This lid closes a lift-out water tank, and the same lid must fit the clean and the waste tank. Measure from the tank's middle, with z 0 on top of its flange. The tank is 154 mm square with 20 mm corners and a 2.6 mm wall. Its flange stands out 1.6 mm all round and is 2.4 mm thick.

A foam ring 3 mm thick seals the joint and wants squeezing to 2 mm. The waste tank is held under 10 kPa of suction. Inside it a float valve fills x 13–31, y 37–68 up to z −8.

The tank hangs from its own handle, so you carry none of its weight. The handle folds flat at z 4 to either side, its bar over x 50–66, and fingers must get under it. Lugs for the handle stand beyond y ±78.9. People open the lid weekly, by hand, with wet fingers. Detergent is likely. 200,000 a year.

Suction is the main load: 10 kPa on a 149 mm square is about 220 N. A flat 2 mm plate would sag, so ribs 17.5 mm deep run both ways underneath. The middle one, taken alone with its strip of plate, sees about 13 MPa. The ribs pass clear of the float valve.

The latches only press the foam. Each is 24 mm wide and hangs on two short bars, which twist when a thumb pushes the tab. Freeing the 0.6 mm hook turns it about 5° and strains the bars by nearly 3 %. That calls for polypropylene, which also stands detergent. The latches are moulded with the lid in a two-part mould, with no slides.

A spigot reaching 5 mm into the tank, 0.3 mm clear of its wall, centres the lid and holds the stretched foam ring. Two dishes, 36 × 60 mm and 18 mm deep, give fingers room under the handle whichever way it is folded.

The part in build123d (millimetres):

```python
"""Tank lid. Its latches only press the gasket; ribs carry their pull round the rim and bear the suction. The dishes give fingers room under the bail."""

import math
from build123d import *

RIB = 1.6
DRAFT, RIB_DRAFT = 1.0, 0.6
SIDES = (1, -1)
TANK = 154.0
TANK_WALL = 2.6
GASKET_ROOM = 2.0
TANK_RIBS_X, TANK_RIB_Y, TANK_RIB, TANK_RIB_DROP = (-66.0, 0.0, 66.0), 20.0, 1.5, 15.5  # under the tank's lid
TORSION_BAR, LATCH_TAB = (17.0, 4.2), 7.0  # of that lid's latches: where each bar ends and its height; the thumb's lever
TANK_FLANGE = 1.6
TANK_LID_TOP = 4.0
CUT = Mode.SUBTRACT
ALONG_Y = Plane((0, 0, 0), (1, 0, 0), (0, -1, 0))  # sketch in x, z; heights are -y


def slope(degrees):
    return math.tan(math.radians(degrees))


def polar(centre, radius, degrees):
    return centre[0] + radius * math.cos(math.radians(degrees)), centre[1] + radius * math.sin(math.radians(degrees))


def bearing_of(a, b):
    return math.degrees(math.atan2(b[1] - a[1], b[0] - a[0]))


def chain(runs):
    """A closed wire through corners (p,) and arcs (start, middle, end), with straights between them."""
    edges = []
    for run, following in zip(runs, runs[1:] + runs[:1]):
        if len(run) == 3:
            edges.append(Edge.make_three_point_arc(*run))
        if (Vector(run[-1]) - Vector(following[0])).length > 1e-5:
            edges.append(Edge.make_line(run[-1], following[0]))
    return Wire(edges)


def outline(*corners):
    """A sketch through corners (x, y) or (x, y, radius). Like every sketch here it is a function of its inset."""
    if sum(a[0] * b[1] - b[0] * a[1] for a, b in zip(corners, corners[1:] + corners[:1])) < 0:
        corners = corners[::-1]

    def wire(inset=0.0):
        runs = []
        for k, corner in enumerate(corners):
            here = Vector(corner[:2])
            u, v = (here - Vector(corners[k - 1][:2])).normalized(), (Vector(corners[(k + 1) % len(corners)][:2]) - here).normalized()
            turn, inward = math.atan2(u.cross(v).Z, u.dot(v)), Vector(-u.Y - v.Y, u.X + v.X).normalized()
            here += inward * (inset / math.cos(turn / 2))
            if len(corner) < 3 or not corner[2]:
                runs.append((here,))
                continue
            way = math.copysign(1, turn)
            radius = max(corner[2] - way * inset, 0.2)
            reach = radius * math.tan(abs(turn) / 2)
            runs.append((here - u * reach, here + inward * (way * radius * (1 / math.cos(turn / 2) - 1)), here + v * reach))
        return chain(runs)

    return wire


def rectangle(x0, x1, y0, y1, r=0):
    return outline((x0, y0, r), (x1, y0, r), (x1, y1, r), (x0, y1, r))


def pad(centre, length, width, r=0, angle=0):
    """A rectangle about its centre, its length turned by angle."""
    return outline(*[(*polar(polar(centre, a * length / 2, angle), b * width / 2, angle + 90), r) for a, b in ((-1, -1), (1, -1), (1, 1), (-1, 1))])


def lofted(sketch, *levels, on=Plane.XY):
    """The sketch carried through levels (height, inset)."""
    return Solid.make_loft([sketch(inset).moved(on.offset(z).location) for z, inset in levels], ruled=True)


def plate(sketch, z0, z1, inset=0.0, on=Plane.XY):
    """A straight extrusion."""
    return Solid.extrude(Face(sketch(inset).moved(on.offset(z0).location)), on.z_dir * (z1 - z0))


def drafted(sketch, z0, z1, inset=0.0, draft=DRAFT, on=Plane.XY):
    """An extrusion that narrows from z0 to z1."""
    return lofted(sketch, (z0, inset), (z1, inset + abs(z1 - z0) * slope(draft)), on=on)


def block(x0, x1, y0, y1, z0, z1):
    return Solid.make_box(abs(x1 - x0), abs(y1 - y0), abs(z1 - z0), Plane((min(x0, x1), min(y0, y1), min(z0, z1))))


def rib(a, b, z0, z1, t=RIB, on=Plane.XY):
    """A straight rib from a to b, t thick at its root z0."""
    return drafted(pad(((a[0] + b[0]) / 2, (a[1] + b[1]) / 2), math.dist(a, b), t, 0, bearing_of(a, b)), z0, z1, 0, RIB_DRAFT, on)


TANK_PLAN = pad((0, 0), TANK, TANK, 20)

dishes = [pad((s * 42, 0), 36, 60, 8) for s in SIDES]
edge, top, reach = TANK / 2 + TANK_FLANGE, TANK_LID_TOP, TANK / 2
stays = [((x, -reach), (x, reach)) for x in TANK_RIBS_X] + [((-reach, s * TANK_RIB_Y), (reach, s * TANK_RIB_Y)) for s in SIDES]
with BuildPart() as lid:
    add(plate(TANK_PLAN, GASKET_ROOM, top, -TANK_FLANGE))
    add(drafted(TANK_PLAN, 2, -5, TANK_WALL + 0.3) - drafted(TANK_PLAN, 2, -5, TANK_WALL + 2.1, -DRAFT))
    add([drafted(d, 2, -16, -2) for d in dishes])
    add([rib(a, b, 2, -TANK_RIB_DROP, TANK_RIB) & drafted(TANK_PLAN, 2, -TANK_RIB_DROP, TANK_WALL + 0.8, 8) for a, b in stays])
    add([drafted(d, top, -14) for d in dishes], mode=CUT)
    for s in SIDES:  # latches that rock on torsion bars, and hook under the tank's flange
        latch = ((0.25, top), (0.4, top + LATCH_TAB), (1.7, top + LATCH_TAB), (1.8, top), (1.7, -6), (0.5, -6), (-0.6, -3), (-0.6, -2.45), (0.1, -2.45))
        add(block(s * (edge - 1), s * (edge + 1.8), -24, 24, GASKET_ROOM, top))
        add(drafted(rectangle(s * (edge + 0.25), s * (edge + 1.8), -24, 24), top, GASKET_ROOM + TORSION_BAR[1], 0, 3))
        add(plate(outline(*[(s * (edge + x), z) for x, z in latch]), -12, 12, on=ALONG_Y))
        add(block(s * (edge - 1), s * (edge + 0.25), -TORSION_BAR[0], TORSION_BAR[0], 1, top + 0.5), mode=CUT)

result = lid.part
```
